This tube joins the air cylinder of a riveting gun to its hydraulic head and is the barrel in which a rod displaces oil. Zero is the top face of the air cylinder's cover; up is positive.

- Cover: 4 mm thick, hole 22.1 mm. A nut, M22 × 1, engaged from -8.5 to -4, clamps the tube to it.
- Rod: 13 mm; its end moves from 12 to 74.5.
- Rod seal 13 × 18 × 4, heel at -4. Below it, down to -10.5, an 18 mm guide bush, which rests on an inner lip of the nut. Both go in from below.
- Grip: a 17.8 mm pilot hole from 101 to 104.
- Head: socket M16 × 1 from 106.5, threaded 8 deep, with a flat floor at 116.5. A 3.5 mm oil port opens there, 2.75 mm off centre. The joint must be oil-tight.

Oil pressure peaks at 265 bar. The head is already in place when the tube goes in, so it can only be turned from below, through its own bore. Make 600 a year.

Pressure, thread load and a thin wall call for steel: 42CrMo4, turned.

The bore is 14 mm, half a millimetre clear of the rod all round, and opens to 18 mm at the foot for seal and guide. Outside, the shank is 17.5 mm to pass the grip's pilot hole. The most stressed place is the M22 thread root round the seal, 20.8 over 18 mm: 265 bar gives about 185 MPa of hoop stress and, with 6.7 kN of pull, 80 MPa lengthwise. The rim round the O-ring at the top is a little thinner, 14.6 over 12 mm, but its hoop stress is only about 140 MPa.

A 25 mm collar sits on the cover, so the nut clamps steel and cover together. It tapers into the shank.

The top end bears on the socket's floor. A 12 mm recess, 1.15 mm deep, holds an O-ring there, wide enough to surround the off-centre port.

To turn the tube from below, the bore narrows near the top to an 8 mm hexagon, about 14 mm long and broached for a long key. It is also the oil passage.

CAD program (build123d, mm):

```python
"""Oil tube. z points up; the cover's top face, the brief's zero, is at z = 98."""

import math
from collections import namedtuple
from build123d import *

AXIS_Z = 234  # where the nose axis crosses the oil tube's axis
Turned = namedtuple("Turned", "outer inner threads", defaults=(None, ()))
Thread = namedtuple("Thread", "male d pitch start end")
COVER_TOP = 98
RAM_D = 13
RAM_TOP = 110
TUBE_D, TUBE_FOOT, TUBE_SHANK, TUBE_COLLAR, TUBE_KEY = 22, 88, 17.5, 25, 8  # the ring nut clamps the cover to the oil tube's collar, steel on metal
SOCKET_DEPTH = 29.5
SOCKET_D = 16
SOCKET_CORE = 10
SOCKET_Z = AXIS_Z - SOCKET_DEPTH
TUBE_TOP, TUBE_GLAND = SOCKET_Z + SOCKET_CORE, 1.15  # its nose bears on the socket's floor, round an O-ring
RAM_SEAL_D, RAM_SEAL_Z = 18, 94
OIL_TUBE = Turned((TUBE_FOOT, (TUBE_D, COVER_TOP, 0.6, 0), (TUBE_COLLAR, 100.5), ((TUBE_COLLAR, TUBE_SHANK), 102), (TUBE_SHANK, SOCKET_Z - 1.5, 0, 0.75), (SOCKET_D - 1.4, SOCKET_Z + 0.5), (SOCKET_D, TUBE_TOP - 3.5, 0, 0.7), (SOCKET_D - 1.4, TUBE_TOP, 0, 0.2)),
                  (TUBE_FOOT, (RAM_SEAL_D, RAM_SEAL_Z + 4.5, 0.4, 0), (RAM_D + 1, 198), ((RAM_D + 1, TUBE_KEY), 199.1), (TUBE_KEY, TUBE_TOP - TUBE_GLAND), (12, TUBE_TOP)),
                  [Thread(True, TUBE_D, 1, TUBE_FOOT, COVER_TOP - 2), Thread(True, SOCKET_D, 1, SOCKET_Z + 0.5, TUBE_TOP - 3.5)])


def corners(contour, bore=False):
    """A contour's corners as (diameter, z, radius of the crown that leads there)."""
    z, out, sign = contour[0], [], 2 if bore else -2
    for d, end, *breaks in contour[1:]:
        first, last, *crown = d if isinstance(d, tuple) else (d, d)
        a, b = breaks or (0, 0)
        points = [(first + sign * a, z, 0), (first, z + a, 0), (last, end - b, crown[0] if crown else 0), (last + sign * b, end, 0)]
        for p in points:
            if not out or math.dist(p[:2], out[-1][:2]) > 1e-9:
                out.append(p)
        z = end
    return out


def half_section(piece):
    """The face that a turned piece is revolved from."""
    outer = corners(piece.outer)
    inner = corners(piece.inner, True) if piece.inner else [(0, outer[0][1], 0), (0, outer[-1][1], 0)]
    ring = outer + inner[::-1] + outer[:1]
    edges = []
    for a, b in zip(ring, ring[1:]):
        p, q = Vector(a[0] / 2, 0, a[1]), Vector(b[0] / 2, 0, b[1])
        if b[2]:
            bulge = b[2] - math.sqrt(b[2] ** 2 - (q - p).length ** 2 / 4)
            edges.append(Edge.make_three_point_arc(p, (p + q) / 2 + Vector((q - p).Z, 0, (p - q).X).normalized() * bulge, q))
        else:
            edges.append(Edge.make_line(p, q))
    return Face(Wire(edges))


def hexagon(across, start, end):
    with BuildPart() as bar:
        with BuildSketch(Plane.XY.offset(start)):
            RegularPolygon(across / 2, 6, major_radius=False)
        extrude(amount=end - start)
    return bar.part


with BuildPart() as tube:
    revolve(half_section(OIL_TUBE), Axis.Z)
    add(hexagon(TUBE_KEY, RAM_TOP, TUBE_TOP), mode=Mode.SUBTRACT)  # for a long key, from below

result = tube.part
```
